- Couples a folding pusher propeller to a drone's motor.
- Datum: the motor's rear face, on the shaft's axis; distances run aft.
- Shaft: 3 mm across, ends at 7.5 mm, with a flat 0.4 mm deep.
- The motor's bell turns with the shaft, but its face must stay clear.
- Propeller hub: bore 5 mm, 6 mm thick, front face at 9.3 mm.
- Behind the hub come a self-locking M5 nut, 6.2 mm high, and a light cap that screws onto the same thread and needs about 6 mm of it.
- The cap is 24 mm across; nothing ahead of the hub should stand out beyond it.
- Loads: 0.07 N m, about 5 N of thrust pushing forward, 20,000 rpm.
- Outdoor use; 150 a year.

At 20,000 rpm everything must run true, so bore, flange and stud are turned from one bar of aluminium in two set-ups and anodised.

The part starts 0.5 mm off the motor's face. An 11 mm collar with a 3 mm bore, 7.5 mm deep, takes the 7 mm of shaft that remains. Two M3 grub screws from opposite sides hold it, one on the flat. The torque is 70 / 1.5 = 47 N at the shaft's surface, which I do not leave to friction alone. An 11 mm collar just covers screws 4 mm long.

A flange 2 mm thick and 24 mm across seats the hub and matches the cap. The 5 mm stud stands 19 mm beyond it: 6 for the hub, 13 for nut and cap. Its thread starts 1.5 mm inside the hub, so the nut can clamp fully.

CAD program (CadQuery, mm):

```python
"""Adapter. Its front end is z = 0, which lies 0.5 mm aft of the motor's rear face; z points aft."""

import cadquery as cq

BULKHEAD_T = 3
BULKHEAD = 242.5
PROP_STATION = 277
SPINNER_D = 24
HUB_T = 6
STUD_D = 5
STUD_THREAD = 13
MOTOR_L = 19.2
SHAFT_D = 3
COLLAR_D, FLANGE_T, ADAPTER_GAP, ADAPTER_BORE, GRUB_AT = 11, 2, 0.5, 7.5, 3.4
MOTOR_FACE = BULKHEAD + BULKHEAD_T
ADAPTER_FRONT = MOTOR_FACE + MOTOR_L + ADAPTER_GAP
SEAT = PROP_STATION - HUB_T / 2 - ADAPTER_FRONT
ADAPTER_L = SEAT + HUB_T + STUD_THREAD

adapter = (
    cq.Workplane("XZ")
    .polyline([(0, 0), (COLLAR_D / 2, 0), (COLLAR_D / 2, SEAT - FLANGE_T), (SPINNER_D / 2, SEAT - FLANGE_T), (SPINNER_D / 2, SEAT),
               (STUD_D / 2, SEAT), (STUD_D / 2, ADAPTER_L), (0, ADAPTER_L)])
    .close()
    .revolve(360, (0, 0), (0, 1))
    .faces("<Z or >Z").edges().chamfer(0.5)
    .faces("<Z").workplane(origin=(0, 0, 0))
    .cskHole(SHAFT_D, SHAFT_D + 0.6, 90, depth=ADAPTER_BORE)
)

# M3 for two grub screws
grub_holes = cq.Workplane("XZ", origin=(0, 0, GRUB_AT)).circle(1.5).extrude(COLLAR_D, both=True)

result = adapter.cut(grub_holes)
```
